Fifteen crimped sockets are loaded into a connector housing from behind. This piece traps them there, and must go on after the wires are attached. Plugging in pushes the sockets back against it with up to 60 N in all.

Coordinates: from the connector's middle, seen from the front, in mm.

- Signal sockets: collar 3.5, barrel 1.6; x-6.8 to 10 in steps of 4.2 at y7 and y2.8, also (-6.8,-1.4),(1.6,-1.4).
- Power sockets: collar 4.6, barrel 2.6; x-10.4/-2.5/5.4,y-6.1.
- Housing back: bosses 4.6 across and 3.2 high at (-18.5,-6),(14.6,6), with pilots for 2.2 x 6.5 tapping screws. A wall along the top has its underside at y9, from x-10.5 to 11.2.
- Stay within the housing's outline: (-11.2,10),(18.4,10),(18.4,-1.2),(11.2,-1.2),(11.2,-11),(-11.2,-11),(-18.5,-10.2),(-18.5,-1.8),(-11.2,-1.8), plus R4.2 at (-18.5,-6).

Flame class V0; 3,000 yearly.

Closed holes would have to be threaded over the wires before crimping, so I make a comb. Finished leads are laid into slots that open at an edge, upward for signals and downward for power.

The slots are 0.2 mm wider than the barrels. A signal collar of 3.5 mm therefore still bears 0.85 mm on each side of its 1.8 mm slot. The top edge is cut back to y 8.8, and the housing's wall closes the upper slots there.

The plate is 4 mm thick, moulded in glass-filled PBT, V0, with 0.6° of draft and no undercuts. Two pockets, 4.9 mm wide and 3 mm deep, drop over the bosses. They locate the plate and seat it 0.2 mm off the housing's back, so the bosses set its height. Pads 1 mm high under the screw heads double the 1 mm that the pockets leave. The screws then reach 4.5 mm into the housing.

The model, in CadQuery:

```python
"""Socket retainer. A comb: finished leads are laid into its open slots.

x and y run from the connector's middle; z = 0 is the plate's rear face, and the housing lies toward +z.
"""

import math

import cadquery as cq

DRAFT = 0.6
BODY_X, BODY_TOP, BODY_BOTTOM, WING_X, WING_BOTTOM = 11.2, 10, -11, 18.4, -1.2
LOBE_AT = (-18.5, -6)
LOBE_R = 4.2
SMALL_PITCH = 4.2
LARGE_PITCH = 7.9
SMALL_GRID = [(-6.8 + SMALL_PITCH * i, 7 - SMALL_PITCH * j) for j in range(3) for i in range(5)]
SIGNALS = SMALL_GRID[:11] + SMALL_GRID[12:13]
POWERS = [(-10.4 + LARGE_PITCH * i, -6.1) for i in range(3)]
RETAINER_T, RETAINER_GAP, RETAINER_SCREWS, RETAINER_HOLE = 4, 0.2, [LOBE_AT, (14.6, 6)], 2.6
SCREW_PAD_D, SCREW_PAD_H = 6.4, 1
HOOD_W = 21.7
HOOD_T = 1
BOSS_D = 4.6
BOSS_H = 3.2
BOSS_PLAY = 0.3
SOCKET_PLAY = 0.2
SIGNAL = {"room": 1.8, "mouth": 16.7, "sleeve": 1.65, "entry": 0.85, "lip": 0.3,
          "seat": 1.4, "nose": 1.1, "tines": 6, "slit": 0.4, "bore": 0.7, "deep": 3, "collar": 3.5, "barrel": 1.6, "wire": 1}  # for AWG 22
POWER = {"room": 3.6, "mouth": 12, "sleeve": 3.4, "entry": 1.75, "lip": 0.6,
         "seat": 2.9, "nose": 2.5, "tines": 10, "slit": 0.8, "bore": 1.5, "deep": 4.5, "collar": 4.6, "barrel": 2.6, "wire": 1.5}  # for AWG 20


def turned(profile):
    return cq.Workplane("XZ").polyline(profile).close().revolve(360, (0, 0, 0), (0, 1, 0))


def plug_outline(gap=0):
    """The housing's keyed outline; a gap widens it all round."""
    points = [(-BODY_X - gap, BODY_TOP + gap), (-BODY_X - gap, LOBE_AT[1] + LOBE_R + gap), (LOBE_AT[0], LOBE_AT[1] + LOBE_R + gap),
              (LOBE_AT[0], LOBE_AT[1] - LOBE_R - gap), (-BODY_X - gap, BODY_BOTTOM - gap), (BODY_X + gap, BODY_BOTTOM - gap),
              (BODY_X + gap, WING_BOTTOM - gap), (WING_X + gap, WING_BOTTOM - gap), (WING_X + gap, BODY_TOP + gap)]
    return (
        cq.Sketch()
        .polygon(points + points[:1])
        .vertices("not <X")
        .fillet(0.6)
        .reset()
        .push([LOBE_AT])
        .circle(LOBE_R + gap)
        .reset()
        .clean()
    )


def boss_pockets():
    r, deep = (BOSS_D + BOSS_PLAY) / 2, BOSS_H - RETAINER_GAP
    pocket = turned([(0, 0), (r, 0), (r - 0.05, -deep), (0, -deep)])
    return [pocket.translate((x, y, RETAINER_T)) for x, y in RETAINER_SCREWS]


outline = (
    plug_outline()
    .push([(BODY_X + RETAINER_GAP - HOOD_W, BODY_TOP - (HOOD_T + RETAINER_GAP) / 2)])
    .rect(2 * HOOD_W, HOOD_T + RETAINER_GAP, mode="s")
    .reset()
)
for kind, places, edge in ((SIGNAL, SIGNALS, BODY_TOP), (POWER, POWERS, BODY_BOTTOM)):
    for x, y in dict(places).items():  # the last socket of each column
        outline = (
            outline.push([(x, edge)])
            .slot(2 * abs(edge - y), kind["barrel"] + SOCKET_PLAY, 90, mode="s")
            .reset()
        )

# the drafted plate narrows from its top to its underside
rim = outline.clean().faces().val().outerWire()
underside = rim.offset2D(-RETAINER_T * math.tan(math.radians(DRAFT)), "intersection")[0]
plate = cq.Solid.makeLoft([rim.moved(cq.Location(cq.Vector(0, 0, RETAINER_T))), underside])

pads = cq.Workplane("XY").pushPoints(RETAINER_SCREWS).circle(SCREW_PAD_D / 2).extrude(-SCREW_PAD_H)
holes = (
    cq.Workplane("XY", origin=(0, 0, -SCREW_PAD_H))
    .pushPoints(RETAINER_SCREWS)
    .circle(RETAINER_HOLE / 2)
    .extrude(SCREW_PAD_H + RETAINER_T)
)
retainer = cq.Workplane(obj=plate).union(pads).cut(holes)
for pocket in boss_pockets():
    retainer = retainer.cut(pocket)

result = retainer
```
